A crop drone's rear deck needs a cover against spray and sun, 200 a year. The bay below is sealed by itself, but the battery must drop in and out with the cover on.

Datum: the aircraft's middle at arm height; x rearward, z up, mm.

- Battery: reaches x = 179 at y = ±90. Its nose reaches x = 228 at y = ±42, with its underside at z = 45. It moves straight up. Its socket stands on the deck under the nose, from x = 189 to 227 and out to y = ±46; the pins reach z = 56.
- Antenna posts stand on the rails up to x = 152.
- Leg plates under the rails reach x = 154 and y = ±185, from z = -25 down to -33, with corners of 6 mm radius.
- Floor and deck reach x = 325.5 and z = ±27.5; screw heads reach z = 32.
- Arms are 40 mm tubes: one along x, one each side through (246, ±194) heading 68.5°. At the cover's wall each wears a rubber grommet 5 mm thick, round above with a radius of 30 mm and straight-sided down to z = -30. Arms and grommets stay on when the cover is lifted.
- M3 threads: in the rails' outer faces at (158, ±180, -15), behind 3 mm rubber washers that the screws squeeze to about 2.5 mm, and in brackets at (321, ±85, -9) that face 11° outward and lean 3° inward.

Little stands on this deck, so the roof can lie low, at z = 49. That makes a shallow draw for ASA sheet, which forms well and withstands sun. From rim to roof the cover is 79 mm deep, and its skin has a little over twice the area of its outline. The 2 mm walls therefore need sheet 4 to 5 mm thick; 2 mm sheet would thin to under 1 mm.

The battery's nose hangs to z = 45, below the roof, so the roof must be cut away under it. A stepped notch follows the pack: 124 mm wide as far as x = 237, which leaves 9 mm behind the nose, then 196 mm wide to x = 196, which leaves 8 mm beside the case. Its corners are rounded so that the sheet does not tear from them.

The side wings begin at x = 153, just clear of the antenna posts. Square lower corners would pass those of the leg plates by only 0.4 mm, which is too little for formed sheet, so 8 mm is cut off each of them at 45°. That leaves 2.2 mm. Walls lean 3° for release and to match the brackets. Arches of 30 mm radius, open at the rim, let the cover rise off the arms. All openings are routed after forming.

The model, in CadQuery:

```python
"""Rear canopy."""

import math
import cadquery as cq

SIDE_MOTOR = (512, 870)
SIDE_HEADING = 68.5
SIDE_REACH = 655  # hinge pin to rotor
RAIL_H = 50
SKIRT_SCREW_X, SKIRT_SCREW_Z = 158, -15
ARCH_R = 30
CANOPY_WALL, CANOPY_R, CANOPY_DRAFT, CANOPY_RIM = 2, 7, 3, -30
CANOPY_SIDE, WING_TOP, WING_GAP = 183.7, 32, 178
WING_CUT = 8  # off the wings' lower corners at 45 degrees, to clear the leg plates
FLARE_AT, FLARE_HEADING = 166, 115
ARCH_WALL = -72  # along a side arm from its hinge pin
NOSE_Y = 45
REAR = dict(nose=330, cheek=11, wing=153, back=166)
REAR_ROOF = [((240, 0, 49), 0, 0), ((290, 0, 49), 6, 0), ((240, 80, 49), 0, 2.5)]  # a point, fall along x, fall toward the sides
BATTERY_NOTCH = [(237, 62), (196, 98), (CANOPY_WALL + 164.5, WING_GAP)]  # depth and half width of each step
PEDESTAL_TOP = 95
BRACKET_Y = 85
BRACKET_HOLES = (18, 16)
HALF_RAIL = RAIL_H / 2
CLEAR = {2: 2.4, 3: 3.4, 4: 4.5, 5: 5.5, 6: 6.6}
SIDES = (1, -1)
sin = lambda degrees: math.sin(math.radians(degrees))
cos = lambda degrees: math.cos(math.radians(degrees))
tan = lambda degrees: math.tan(math.radians(degrees))
ARCH_X = SIDE_MOTOR[0] - (SIDE_REACH - ARCH_WALL) * cos(SIDE_HEADING)
ARCH_Y = SIDE_MOTOR[1] - (SIDE_REACH - ARCH_WALL) * sin(SIDE_HEADING)


def facet(point, heading, lean):
    """A face through point that looks toward heading, tipped upward by lean."""
    return cq.Plane(point, (-sin(heading), cos(heading), 0), (cos(heading) * cos(lean), sin(heading) * cos(lean), sin(lean)))


def both_sides(planes):
    flip = lambda v: (v.x, -v.y, v.z)
    return [*planes, *(cq.Plane(flip(p.origin), flip(p.xDir), flip(p.zDir)) for p in planes if abs(p.zDir.y) > 1e-6)]


def rounded_body(planes, radius, skin=0):
    """What lies behind all the planes, with every edge rounded, less a skin."""
    core = cq.Workplane().box(900, 900, 900)
    for plane in planes:
        core = core.cut(cq.Workplane(plane).workplane(offset=-radius).rect(3000, 3000).extrude(2000))
    return core.shell(radius - skin).union(core)


def bay_walls(bay):
    """A canopy's upright faces on the +y side, from the rail to the nose: a point at the height of the arms, and a heading."""
    return [((0, CANOPY_SIDE), 90), ((FLARE_AT, CANOPY_SIDE), FLARE_HEADING), ((ARCH_X, ARCH_Y), SIDE_HEADING),
            ((bay["nose"], NOSE_Y), bay["cheek"]), ((bay["nose"], 0), 0)]


def bracket_screw(bay, side):
    """On the outside of one of the canopy's two cheeks, with z outward."""
    x = bay["nose"] - (BRACKET_Y - NOSE_Y) * tan(bay["cheek"])
    inside = HALF_RAIL * tan(CANOPY_DRAFT) - CANOPY_WALL / cos(CANOPY_DRAFT)
    return (cq.Location((x, side * BRACKET_Y, -HALF_RAIL), (0, 0, 1), side * bay["cheek"])
            * cq.Location((inside, 0, 0), (0, 1, 0), -CANOPY_DRAFT)
            * cq.Location((CANOPY_WALL, 0, BRACKET_HOLES[1]), (0, 1, 0), 90))


def skirt_screw(side):
    """On the outside of a canopy's skirt, with z outward."""
    y = side * (CANOPY_SIDE - (SKIRT_SCREW_Z - 2.85) * tan(CANOPY_DRAFT))
    return cq.Location((SKIRT_SCREW_X, y, SKIRT_SCREW_Z), (1, 0, 0), -90 * side)


def canopy_body(bay, roof, skin):
    """The formed shape before it is trimmed: the hood, and a low step that gives the two wings along the rails."""
    side, *walls = [facet((*point, 0), heading, CANOPY_DRAFT) for point, heading in bay_walls(bay)]
    tops = [cq.Plane(point, (1, 0, -tan(forward)), (tan(forward), tan(outward), 1)) for point, forward, outward in roof]
    back = facet((bay["back"], 0, WING_TOP), 180, 2 * CANOPY_DRAFT)
    bottom = facet((0, 0, CANOPY_RIM - 30), 0, -90)
    ends = [facet((bay["wing"] - 12, 0, 0), 180, 5), facet((FLARE_AT + 25, 0, 0), 0, 5)]
    wing_top, wing_bottom = facet((0, 0, WING_TOP), 0, 90), facet((0, 0, CANOPY_RIM - 25), 0, -90)
    hood = rounded_body(both_sides([*walls, *tops, back, bottom]), CANOPY_R, skin)
    wings = rounded_body(both_sides([side, *ends, wing_top, wing_bottom]), 4, skin)
    return hood.union(wings)


def canopy_opening():
    """What is routed out of the top, round the battery."""
    half = [corner for (x, y), after in zip(BATTERY_NOTCH, [*BATTERY_NOTCH[1:], (100,)]) for corner in ((x, y), (after[0], y))]
    at = lambda corners: lambda e: (round(e.Center().x, 3), round(abs(e.Center().y), 3)) in corners
    return (
        cq.Workplane()
        .polyline([*half, *((x, -y) for x, y in half[::-1])]).close()
        .extrude(PEDESTAL_TOP)
        .edges("|Z").filter(at(half[::2])).fillet(6.5)
        .edges("|Z").filter(at(half[1:-1:2])).fillet(3)
    )


def arch_places(bay):
    """The middle of each arch, in the canopy's outer face; z looks out of the wall."""
    return [facet((bay["nose"], 0, 0), 0, 0), *(facet((ARCH_X, s * ARCH_Y, 0), s * SIDE_HEADING, 0) for s in SIDES)]


bay = REAR
hood = canopy_body(bay, REAR_ROOF, 0).cut(canopy_body(bay, REAR_ROOF, CANOPY_WALL))
hood = hood.intersect(
    cq.Workplane(origin=(bay["wing"], 0, CANOPY_RIM)).box(400, 800, 200, centered=(False, True, False))
)
hood = hood.cut(canopy_opening())

for place in arch_places(bay):
    hood = hood.cut(
        cq.Workplane(place)
        .moveTo(-ARCH_R, -2 * ARCH_R)
        .lineTo(ARCH_R, -2 * ARCH_R)
        .lineTo(ARCH_R, 0)
        .threePointArc((0, ARCH_R), (-ARCH_R, 0))
        .close()
        .extrude(6, both=True)
    )

screw_hole = cq.Solid.makeCylinder(CLEAR[3] / 2, CANOPY_WALL + 2, cq.Vector(0, 0, -CANOPY_WALL - 1))
for side in SIDES:
    hood = hood.cut(screw_hole.moved(skirt_screw(side)))
    hood = hood.cut(screw_hole.moved(bracket_screw(bay, side)))

x, z, cut = bay["wing"] - 1, CANOPY_RIM - 1, WING_CUT + 2  # the cutter stands 1 mm out of both edges
hood = hood.cut(
    cq.Workplane("XZ")
    .polyline([(x, z), (x + cut, z), (x, z + cut)]).close()
    .extrude(2 * CANOPY_SIDE, both=True)
)

result = hood
```
